Three windows in a painting robot's base are closed by screwed steel plates. The joint between plate and base must hold purge air in and solvent out.

- Base side: a flat machined face round an opening of 240 x 172 mm with 20 mm corners.
- Plate side: flat, 4 mm thick, 290 x 222 mm with 12 mm corners, on the same centre.
- M6 screws pass through the joint, from that centre at x = 0, ±65, ±130 with y = ±100, and at x = ±134 with y = ±30.
- Pressure from inside: 0.1 bar.
- Paint solvents outside, some gear grease inside.
- It must survive a plate being taken off and refitted.
- Needed: 1,200 a year.

Solvent decides the material: fluoroelastomer sheet stands grease and many thinners. Those with much ketone or ester, such as acetone or butyl acetate, can swell it badly and must be tested.

I use a flat ring over the whole land, not a cord in a groove, because the base then needs only a flat face. The ring follows the plate's outline and the window's opening, so it is 25 mm wide and can't be laid in wrongly. The screws pass through 6.6 mm holes and hold it in place while the plate goes on. Between hole and window at least 14 - 3.3 = 10.7 mm of rubber remains to seal.

The sheet is 1.5 mm thick. Squeezed to 1.25 mm it gives up 17 %, which takes up small waves in a laser-cut plate without pushing the rubber out. For 1,200 equal pieces a year a steel-rule die is cheap, and it cuts outline, window and holes in one stroke.

CAD program (CadQuery, mm):

```python
"""Window gasket."""

import cadquery as cq

CLEARANCE = {3: 3.4, 4: 4.5, 5: 5.5, 6: 6.6, 8: 9, 10: 11, 12: 13.5, 20: 22}
GASKET = 1.5


def grid(us, vs):
    return [(u, v) for u in us for v in vs]


WINDOW = (240, 172, 20)
PLATE = (290, 222, 12)
PLATE_SCREWS = grid((-130, -65, 0, 65, 130), (-100, 100)) + grid((-134, 134), (-30, 30))


def panel(size):
    width, height, radius = size
    return (
        cq.Workplane("XY")
        .rect(width, height)
        .extrude(GASKET)
        .edges("|Z")
        .fillet(radius)
    )


result = (
    panel(PLATE)
    .cut(panel(WINDOW))
    .faces(">Z")
    .workplane(origin=(0, 0, GASKET))
    .pushPoints(PLATE_SCREWS)
    .hole(CLEARANCE[6])
)
```
